This is the backbone of a monitor stand's column, and the lift's rail. Heights are from the desk, depths from its back face; it stands at 13.2 mm and ends by 375 mm.

- Two slide pads, 13.7 mm deep, run in it with outer faces 75 mm apart, from 130 to 344 mm high. They go in from the top.
- A foot block takes M4 screws at (±20, 24.2) and (0, 46.2).
- A 51 mm cable ring passes at 97 mm.
- M3 threads: rubber buffers, 10 mm across, fitted from the front at (±17, 127) and (±30.5, 349); lift spring at (0, 355); rear shell, from behind, at (±21, 334).
- The PC cradle's M3 screws pass at (±20.5, 204.7) and (±20.5, 366.7).
- Handle guides screw to its sides, 79 mm apart, with M3 at 352 and 368 mm high, 16 mm deep.

The monitor weighs 56 N and acts 99 mm in front of the back face. Volume is 100,000 a year, without welding.

One bent channel can be both column and rail, so I press it from 2 mm DC01 steel in a progressive die and zinc plate it. It is 79 mm wide and 18 mm deep with 11 mm lips. That leaves 14 mm between web and lips for the 13.7 mm pads.

At the 51.6 mm cable hole the two remaining halves have about 6,460 mm4. The monitor's moment is about 5.1 N m there, which gives some 7.5 MPa.

The M3 threads are tapped in collars drawn 1 mm out of the sheet, so each has 3 mm of thread and no nut to weld. Collars for the buffers and the spring point backwards, which leaves them a flat seat in front.

The upper buffers would sit behind the lips, so the lips end at 343.5 mm. Above that the sides are 13 mm deep, with ears out to 20.5 mm for the handle guides' screws.

The part in CadQuery (millimetres):

```python
"""Spine, lying on its back: y is the height from the desk and z the depth from the back face.

Names in _Z are heights; those in _Y are depths from the swivel's axis, 27 mm in front of the back face.
"""

import cadquery as cq

SHEET = 2  # stampings; each inner bend radius is one thickness
COLLAR_D = 3 + SHEET
COLLAR_H = 1
M3_CLEAR = 3.6
M4_CLEAR = 4.5
LIFT = 130
PLATE_Z = 6
PLATE_T = 3
GLIDE_T = 1.2
DISC_T = 3
DISC_Z = PLATE_Z + PLATE_T + GLIDE_T
DISC_TOP = DISC_Z + DISC_T
COLUMN_TOP = 385
RING_D, RING_Z = 51, 97
SPINE_W, SPINE_D, SPINE_Y, SPINE_TOP, LIP = 79, 18, -27, 374, 11
FOOT_SCREWS = [(-20, 11), (20, 11), (0, 33)]
REAR_SCREWS = [(x, 334) for x in (-21, 21)]
CARRIAGE_LOW = 262
PAD_L = 84
PAD_Z = 302
PAD_TOP = PAD_Z + PAD_L / 2
ANCHOR_Z = 355
BUFFER_D = 10
BUFFERS = [(x, CARRIAGE_LOW - LIFT - BUFFER_D / 2) for x in (-17, 17)] + [(x, PAD_TOP + BUFFER_D / 2) for x in (-30.5, 30.5)]
GRIP_H = 10
GUIDE_L = 30
GUIDE_SCREW_Y = -11
GUIDE_PITCH = 16
GUIDE_Z = COLUMN_TOP - GRIP_H - GUIDE_L / 2
GUIDE_SCREWS = [GUIDE_Z + way * GUIDE_PITCH / 2 for way in (-1, 1)]
PC_Z = 285
PC_PLAY = 0.7
CRADLE_Z = PC_Z + PC_PLAY
CRADLE_SCREWS = [(x, CRADLE_Z + z) for x in (-20.5, 20.5) for z in (-81, 81)]


def channel(width, depth, t, gap, length):
    """A bent C along y, its web on z = 0, with a gap between its lips."""
    low = (True, True, False)
    outer = cq.Workplane("XY").box(width, length, depth, centered=low).edges("|Y").fillet(2 * t)
    inner = (
        cq.Workplane("XY", origin=(0, 0, t))
        .box(width - 2 * t, length, depth - 2 * t, centered=low)
        .edges("|Y")
        .fillet(t)
    )
    opening = cq.Workplane("XY", origin=(0, 0, depth)).box(gap, length, 4 * t)
    return outer.cut(inner).cut(opening)


SPINE_COLLARS = {-1: BUFFERS + [(0, ANCHOR_Z)], 1: REAR_SCREWS}  # on its back and on its front


def collared(body, plane, places, height):
    """The body with a collar and its M3 hole at each place."""
    points = plane.pushPoints(places)
    return body.union(points.circle(COLLAR_D / 2).extrude(height)).cut(points.circle(1.5).extrude(height))


lips, relief, ear = PAD_TOP - 0.5, SPINE_D - 2.5 * SHEET, GUIDE_SCREW_Y - SPINE_Y + 4.5
spine = channel(SPINE_W, SPINE_D, SHEET, SPINE_W - 2 * LIP, SPINE_TOP - DISC_TOP).translate(
    (0, (DISC_TOP + SPINE_TOP) / 2, 0)
)

# the lips end under the buffers
spine = spine.cut(
    cq.Workplane("XY", origin=(0, lips, relief)).box(SPINE_W, SPINE_TOP, SPINE_D, centered=(True, False, False))
)

for x in (-SPINE_W / 2, SPINE_W / 2 - SHEET):  # ears for the handle's guides
    cheek = (
        cq.Workplane("YZ", origin=(x, 0, 0))
        .polyline([(lips + 3, relief), (SPINE_TOP, relief), (SPINE_TOP, ear), (lips + 3, ear)])
        .close()
        .extrude(SHEET)
        .edges("|X and >Z")
        .fillet(2)
    )
    spine = spine.union(cheek)

for way in (-1, 1):
    plane = cq.Workplane("YZ", origin=(way * (SPINE_W / 2 - SHEET), 0, 0))
    places = [(z, GUIDE_SCREW_Y - SPINE_Y) for z in GUIDE_SCREWS]
    spine = collared(spine, plane, places, way * (SHEET + COLLAR_H))

spine = spine.cut(cq.Workplane("XY").center(0, RING_Z).circle(RING_D / 2 + 0.3).extrude(SHEET))

for way, places in SPINE_COLLARS.items():
    plane = cq.Workplane("XY", origin=(0, 0, SHEET if way < 0 else 0))
    spine = collared(spine, plane, places, way * (SHEET + COLLAR_H))

foot_places = [(x, DISC_TOP + z) for x, z in FOOT_SCREWS]
spine = spine.cut(cq.Workplane("XY").pushPoints(foot_places).circle(M4_CLEAR / 2).extrude(SHEET))
spine = spine.cut(cq.Workplane("XY").pushPoints(CRADLE_SCREWS).circle(M3_CLEAR / 2).extrude(SHEET))

result = spine
```
